Wanted: the pinion that drives a 1.5 t robot carriage along a rack. The rack is module 3, 10 mm pitch along its length, right-handed teeth at 19.5°, 29 mm high and induction hardened. The reducer's shaft is 40 mm in diameter with a 12 mm key standing 3 mm proud and 26 mm long. Its seat is 29.5 mm long and ends in a shoulder, 31 mm above the rack's underside; a washer and an M12 screw clamp the pinion from the free end, which points down. The shaft turns at 200 rpm, and the carriage must do at least 0.9 m/s. Peak torque is 360 N m in both directions. With the pinion fitted, the drive is lowered through a 136 mm hole in the carriage, 7 mm off centre, before it slides into mesh. A felt wheel oils the teeth. 40 a year.

Speed sets the tooth count. At 200 rpm, 0.9 m/s needs 270 mm a turn, or 27 teeth. I take 30: one turn is exactly 300 mm and the carriage reaches 1.0 m/s. The tip diameter is then 101.5 mm, which passes the 136 mm hole even 7 mm off centre.

The teeth lean left at 19.5° to suit the right-handed rack. The width is 30 mm, half a millimetre more than the shaft's seat, so that the washer clamps the pinion and not the shaft's end.

At 360 N m the tooth force is 7.5 kN. Over 28 mm of shared width the root sees about 7,500 / (28 × 3 × 0.36) = 248 MPa. It reverses at every stop, so I choose 16MnCr5, case-hardened, which gives a tough core under a hard flank. The key presses on its groove with about 215 MPa at the peak.

The blank is turned, broached for the 12 mm keyway, hobbed and hardened. The bore is ground last, because hardening moves it; the flanks stay as hardened.

The part in build123d (millimetres):

```python
"""Track pinion."""

import math
from build123d import *

MODULE = 3
RACK_PITCH = 10
PINION_Z = 30
BACKLASH = 0.15
HELIX = math.degrees(math.acos(math.pi * MODULE / RACK_PITCH))
PINION_W = 30
PINION_BORE = 40
PINION_KEY = (12, 23.3)
X, Y, Z = Vector(1, 0, 0), Vector(0, 1, 0), Vector(0, 0, 1)
DOWN = (Align.CENTER, Align.CENTER, Align.MAX)
CUT = Mode.SUBTRACT


def facing(point, way):
    """The plane through point that looks along way."""
    across = Y if abs(way.X) > 0.5 else X
    return Plane(Vector(point), x_dir=across - way * across.dot(way), z_dir=way)


def polar(r, degrees):
    return r * math.cos(math.radians(degrees)), r * math.sin(math.radians(degrees))


def holes(points, way, d, depth):
    """Plain holes in a face that looks along way."""
    with Locations(*[facing(p, way) for p in points]):
        Cylinder(d / 2, depth, align=DOWN, mode=CUT)


def gear_outline(module, teeth, helix=0.0, backlash=BACKLASH):
    """Involute teeth of 20 degrees, the first on +x."""
    r = module * teeth / 2 / math.cos(math.radians(helix))
    base = r * math.cos(math.atan(math.tan(math.radians(20)) / math.cos(math.radians(helix))))
    root, tip = r - 1.25 * module, r + module
    involute = lambda q: math.tan(a := math.acos(min(base / q, 1))) - a
    half = lambda q: math.degrees((math.pi * r / teeth - backlash) / 2 / r + involute(r) - involute(q))
    foot = max(base, root + 0.3 * module)
    edges = []
    for k in range(teeth):
        turn, toe = 360 * k / teeth, half(foot) + math.degrees((0.05 if helix else 0.25) * module / root)
        for side in (-1, 1):
            flank = [polar(q, turn + side * half(q)) for q in (foot, (foot + tip) / 2, tip)]
            edges += [Edge.make_three_point_arc(*flank), Edge.make_line(polar(root, turn + side * toe), flank[0])]
        edges.append(Edge.make_line(polar(tip, turn - half(tip)), polar(tip, turn + half(tip))))
        edges.append(Edge.make_line(polar(root, turn + toe), polar(root, turn + 360 / teeth - toe)))
    outline = Face(Wire(edges))
    return outline if outline.normal_at().Z > 0 else -outline


def helical(teeth, width, backlash=BACKLASH):
    """A left-handed wheel for the rack."""
    twist = 360 * width * math.tan(math.radians(HELIX)) / (teeth * RACK_PITCH)
    return Solid.extrude_linear_with_rotation(gear_outline(MODULE, teeth, HELIX, backlash), (0, 0, 0), (0, 0, width), -twist)


with BuildPart() as pinion:
    add(helical(PINION_Z, PINION_W))
    holes([(0, 0, PINION_W)], Z, PINION_BORE, PINION_W)
    Box(PINION_KEY[1], PINION_KEY[0], PINION_W, align=(Align.MIN, Align.CENTER, Align.MIN), mode=CUT)

result = pinion.part
```
